- Job: carry loose equipment, up to 430 mm wide and 450 mm deep, in an open two-post rack, reaching out on both sides of the posts.
- Datum: the posts' front faces and the bottom of the lower of two 44.45 mm rack units.
- Posts: 450 mm opening; hole columns 465.1 mm apart; holes 6.35, 22.23 and 38.1 mm up each unit, for M6, 10-32 or 12-24 screws.
- Room: 482.6 mm wide and 88.1 mm high at the posts; 240 mm ahead of them, including 25 mm equipment knobs. Behind them, sides at most 20 mm above datum, for cables.
- Load: 334 N, evenly spread, without set; at most 1 mm below datum when loaded.
- At least 4% of the plan open for air; mass up to 4.5 kg.
- Dry indoor rooms; handled by its edges.
- 4,000 a year, at up to 20 dollars each.

The side walls must stay low behind the posts, so that is where the shelf is weakest. It is one 2 mm S355MC blank, laser cut, folded and powder coated; 4,000 a year would not pay for a die set.

The ears bear 211 mm behind the front edge, which leaves room for the knobs. Gussets in front carry them up to the top post hole. Behind them, 297 mm of tray puts 334/508 × 297²/2 = 29 N m on the deck and two side lips. The lips are 12 mm deep there, as much as the lower mounting slot allows with 4 mm of metal under it.

A 0.8 mm slit frees each ear from the lip. It curves up on R10 to a 4 mm hole, so the lip's loaded edge has no notch.

The empty deck rises 3.5 mm toward the rear to take up sag. Its 48 vents open 5.4% of the plan and leave the band just behind the ears uncut.

The part in FreeCAD (millimetres):

```python
"""Shelf.

The origin lies midway between the posts, 43 mm behind their front faces and 0.45 mm above
the bottom of the lower rack unit; Y points to the rear and Z up.
"""

import FreeCAD as App
import Part
from FreeCAD import Vector
from math import asin, degrees, radians, sqrt, tan

UNIT = 44.45
PANEL_WIDTH = 482.6
HOLE_COLUMNS = 465.1
POST_HOLES = (UNIT / 2, 2 * UNIT - 6.35)  # middle hole of the lower unit, top hole of the upper
THICK = 2
BEND_R = 2  # inside, on all six bends
BEND_OUT = BEND_R + THICK
WIDTH = 440
DEPTH = 508
HEIGHT = 88
LIP_HEIGHT = 10
SEAM = 0.5  # each flange stops this short of its neighbour's inner face
RISE = 3.5  # the empty deck rises toward the rear, so that it settles about level under its rated load
EAR_SETBACK = 211  # from the front to the face that bears on the post
GUSSET_ANGLE = 22
GUSSET_FLAT = 20
NOSE_R = 5
EAR_R = 1.5
MOUNT_SLOT = (9, 7)  # for M6, 10-32 or 12-24 rack screws
SLIT = 0.8  # between ear and side lip
RELIEF_R = 10  # the slit sweeps up into the gusset, so that the loaded edge of the lip has no notch
STOP_HOLE = 4
VENT = (40, 6.5)
VENT_PITCH = (98, 32)
VENT_COUNT = (4, 6)  # columns and rows of each bank
BANK_PITCH = 264
FLAT_WIDTH = WIDTH - 2 * BEND_OUT
FLAT_DEPTH = DEPTH - 2 * BEND_OUT
RAKE = degrees(asin(RISE / FLAT_DEPTH))
DECK = App.Placement(Vector(0, 0, RISE / 2), App.Rotation(Vector(1, 0, 0), RAKE))
LIP_END = WIDTH / 2 - THICK - SEAM
SIDE_END = DEPTH / 2 - THICK - SEAM
SIDE_TOP = DECK.multVec(Vector(0, SIDE_END, LIP_HEIGHT)).z
EAR_FACE = EAR_SETBACK - DEPTH / 2
EAR_ROOT = EAR_FACE - BEND_OUT
EAR_BOTTOM = SIDE_TOP + SLIT
GUSSET_TOP = EAR_FACE - GUSSET_FLAT
NOSE_HEIGHT = HEIGHT - (GUSSET_TOP + SIDE_END) * tan(radians(GUSSET_ANGLE))
MOUNT_HEIGHTS = [hole - (2 * UNIT - HEIGHT) / 2 for hole in POST_HOLES]


def quarter_ring(centre, radius, width, x_dir, y_dir):
    """Quarter of a ring about the centre, in the quadrant given by the two directions."""
    inner = radius - width
    diagonal = (x_dir + y_dir) * sqrt(0.5)
    edges = [
        Part.Arc(centre + x_dir * radius, centre + diagonal * radius, centre + y_dir * radius),
        Part.LineSegment(centre + y_dir * radius, centre + y_dir * inner),
        Part.Arc(centre + y_dir * inner, centre + diagonal * inner, centre + x_dir * inner),
        Part.LineSegment(centre + x_dir * inner, centre + x_dir * radius),
    ]
    return Part.Face(Part.Wire([edge.toShape() for edge in edges]))


def slot(length, width):
    """Slot along X, as deep as the sheet is thick, standing on the origin."""
    r = width / 2
    end = length / 2 - r
    edges = [
        Part.LineSegment(Vector(-end, -r, 0), Vector(end, -r, 0)),
        Part.Arc(Vector(end, -r, 0), Vector(end + r, 0, 0), Vector(end, r, 0)),
        Part.LineSegment(Vector(end, r, 0), Vector(-end, r, 0)),
        Part.Arc(Vector(-end, r, 0), Vector(-end - r, 0, 0), Vector(-end, -r, 0)),
    ]
    face = Part.Face(Part.Wire([edge.toShape() for edge in edges]))
    return face.extrude(Vector(0, 0, THICK))


def tray():
    """The deck, lying level, with its four bends and two lips."""
    deck = Part.makeBox(
        FLAT_WIDTH, FLAT_DEPTH, THICK, Vector(-FLAT_WIDTH / 2, -FLAT_DEPTH / 2, 0)
    )
    down = Vector(0, 0, -1)

    # The bends end short of each other and leave a square relief at each corner
    flanges = []
    for side in (-1, 1):
        across = Vector(-FLAT_WIDTH / 2, side * FLAT_DEPTH / 2, BEND_OUT)
        along = Vector(side * FLAT_WIDTH / 2, -FLAT_DEPTH / 2, BEND_OUT)
        flanges += [
            quarter_ring(across, BEND_OUT, THICK, Vector(0, side, 0), down).extrude(
                Vector(FLAT_WIDTH, 0, 0)
            ),
            quarter_ring(along, BEND_OUT, THICK, Vector(side, 0, 0), down).extrude(
                Vector(0, FLAT_DEPTH, 0)
            ),
        ]

    # Front and rear lips
    for y in (-DEPTH / 2, DEPTH / 2 - THICK):
        flanges.append(
            Part.makeBox(2 * LIP_END, THICK, LIP_HEIGHT - BEND_OUT, Vector(-LIP_END, y, BEND_OUT))
        )
    deck = deck.multiFuse(flanges)

    # Two banks of vents
    vent = slot(*VENT)
    columns, rows = VENT_COUNT
    vents = []
    for y in (-BANK_PITCH / 2, BANK_PITCH / 2):
        for column in range(columns):
            for row in range(rows):
                vents.append(vent.translated(Vector(
                    (column - (columns - 1) / 2) * VENT_PITCH[0],
                    y + (row - (rows - 1) / 2) * VENT_PITCH[1],
                    0,
                )))
    return deck.cut(vents)


def raked(y, z):
    """A point of the level tray, as it stands in the side wall."""
    return DECK.multVec(Vector(WIDTH / 2, y, z))


def side_wall():
    """Side lip and gusset above their bend, with the ear relief."""
    outline = [
        raked(-SIDE_END, BEND_OUT), raked(SIDE_END, BEND_OUT), raked(SIDE_END, LIP_HEIGHT),
        Vector(WIDTH / 2, EAR_ROOT, SIDE_TOP), Vector(WIDTH / 2, EAR_ROOT, HEIGHT),
        Vector(WIDTH / 2, GUSSET_TOP, HEIGHT), raked(-SIDE_END, NOSE_HEIGHT),
    ]
    inward = Vector(-THICK, 0, 0)
    wall = Part.Face(Part.makePolygon(outline + outline[:1])).extrude(inward)

    # The rake makes the top of the nose its foremost edge
    nose = min(wall.Edges, key=lambda edge: edge.CenterOfMass.y)
    wall = wall.makeFillet(NOSE_R, [nose])

    relief = Vector(WIDTH / 2, EAR_ROOT, SIDE_TOP + RELIEF_R)
    slit = quarter_ring(
        relief, RELIEF_R, SLIT, Vector(0, -1, 0), Vector(0, 0, -1)
    ).extrude(inward)
    stop = Part.makeCylinder(
        STOP_HOLE / 2, THICK, relief + Vector(0, SLIT / 2 - RELIEF_R, 0), Vector(-1, 0, 0)
    )
    return wall.cut(slit).cut(stop)


# Ear, folded outward
ear_bend = quarter_ring(
    Vector(WIDTH / 2 + BEND_R, EAR_ROOT, EAR_BOTTOM),
    BEND_OUT, THICK, Vector(-1, 0, 0), Vector(0, 1, 0),
).extrude(Vector(0, 0, HEIGHT - EAR_BOTTOM))
ear = Part.makeBox(
    (PANEL_WIDTH - WIDTH) / 2 - BEND_R, THICK, HEIGHT - EAR_BOTTOM,
    Vector(WIDTH / 2 + BEND_R, EAR_FACE - THICK, EAR_BOTTOM),
)
corners = [
    edge for edge in ear.Edges
    if edge.BoundBox.XMin > PANEL_WIDTH / 2 - EAR_R and edge.BoundBox.YLength > THICK / 2
]
ear = ear.makeFillet(EAR_R, corners)

# Mounting slots
mount_slot = slot(*MOUNT_SLOT).rotated(Vector(0, 0, 0), Vector(1, 0, 0), 90)
slots = [mount_slot.translated(Vector(HOLE_COLUMNS / 2, EAR_FACE, z)) for z in MOUNT_HEIGHTS]
side = side_wall().fuse(ear_bend).fuse(ear.cut(slots))

shelf = tray()
shelf.Placement = DECK
shelf = shelf.fuse(side).fuse(side.mirror(Vector(0, 0, 0), Vector(1, 0, 0))).removeSplitter()

result = shelf
Part.show(result)
```
